An upright over each axle of a rover, holding the tops of two shocks and one end of the deck. y is measured from the centre line, z from the floor.

- Gearbox lug: two 3 mm thread-forming screws at y = ±8, z = 118.5. The gearbox's top is at z = 113.5.
- Deck bearer on the side away from the shocks: two more such screws at y = ±14, z = 140; it backs the tower over y = ±22, z = 135.5 to 148.
- Shocks: 100 mm between eyes at full droop, up to 17 mm thick, balls 8 mm wide, each upper ball held by a 3 x 16 mm thread-forming screw into the tower. Upper eyes at z = 152. Lower eyes, at full droop, at y = ±67, z = 58, lying 27 mm out from the tower's shock-side face at the front axle and 15 mm at the rear.
- One part must fit both axles.
- Load: 110 N along each shock after a kerb drop.
- 24 yearly, outdoors in dry weather.

Twenty-four a year and an open frame suit powder-printed PA12, with no tool.

The shock is 8.5 mm in radius and must pass the plate. A 5 mm boss and half the ball's width put its axis 9 mm from the face, so it clears. Eyes 100 mm apart then give y = 38.5 mm in front and 33.5 mm behind. Both holes are in one long boss on each side, and the same tower fits either axle.

The load acts 11 mm from the middle of the 4 mm plate. A single 8 mm leg would see 110 x 11 / 21.3 = 57 MPa, more than PA12 stands. A second bar runs from the foot to the boss, and a third ties the boss to the cross bar at z = 140. The ear is then at least 20 mm across, with 23 MPa.

Below the cross bar the legs are narrower and rely on the bearer behind that bar. Thin diagonals brace them sideways.

The part in CadQuery (millimetres):

```python
"""Shock tower. Drawn lying down: x and y are the car's y and z, and the shocks hang on the side below z = 0."""

from math import atan2, degrees, hypot
import cadquery as cq

CLEAR = 3.4
PILOT = 2.3
SHAFT_Z = 90
BOX_R = 23.5
TOWER_T = 4
TOWER_BOSS = 5
TOWER_SCREW = (8, 118.5)
TOWER_BAR, TOWER_ROOT, TOWER_KNEE = 8, 13, 24
SHOCK_Z = 152
SHOCK_Y = (38.5, 33.5)
BEARER_Z = 140
BEARER_SCREW_Y = 14


def holes(body, a, b, d, centres):
    """Round holes from a to b."""
    return body.cut(cq.Workplane("XY", origin=(0, 0, a)).pushPoints(centres).circle(d / 2).extrude(b - a))


def struts(body, a, b, width, *paths):
    """Round-ended bars along each path, extruded from a to b."""
    for path in paths:
        for (u0, v0), (u1, v1) in zip(path, path[1:]):
            bar = (
                cq.Workplane("XY", origin=((u0 + u1) / 2, (v0 + v1) / 2, a))
                .slot2D(hypot(u1 - u0, v1 - v0) + width, width, degrees(atan2(v1 - v0, u1 - u0)))
                .extrude(b - a)
            )
            body = body.union(bar)
    return body


def pair(u, v):
    return [(-u, v), (u, v)]


foot = SHAFT_Z + BOX_R
tower = (
    cq.Workplane("XY")
    .center(0, foot + 9.5 / 2)
    .rect(34, 9.5)
    .extrude(TOWER_T)
    .edges("|Z")
    .fillet(2)
)
for s in (-1, 1):
    root = (s * TOWER_ROOT, foot + 5)
    leg = [root, (s * TOWER_KNEE, BEARER_Z), (s * SHOCK_Y[1], SHOCK_Z)]
    # The shock hangs beside the plate and bends the ear, so a web ties the ear to the leg and to the cross bar
    web = [root, (s * SHOCK_Y[0], SHOCK_Z), (s * TOWER_KNEE, SHOCK_Z), (s * BEARER_SCREW_Y, BEARER_Z)]
    tower = struts(tower, 0, TOWER_T, TOWER_BAR, leg, web)
tower = struts(tower, 0, TOWER_T, TOWER_BAR, pair(TOWER_KNEE, BEARER_Z))
tower = struts(
    tower, 0, TOWER_T, 3.5, [(-13, foot + 7), (17, BEARER_Z - 2)], [(13, foot + 7), (-17, BEARER_Z - 2)]
)
tower = struts(tower, -TOWER_BOSS, TOWER_T, 8.4, *([(s * y, SHOCK_Z) for y in SHOCK_Y] for s in (-1, 1)))
tower = holes(tower, -TOWER_BOSS, TOWER_T, PILOT, [p for y in SHOCK_Y for p in pair(y, SHOCK_Z)])
tower = holes(tower, 0, TOWER_T, CLEAR, pair(*TOWER_SCREW) + pair(BEARER_SCREW_Y, BEARER_Z))

result = tower
```
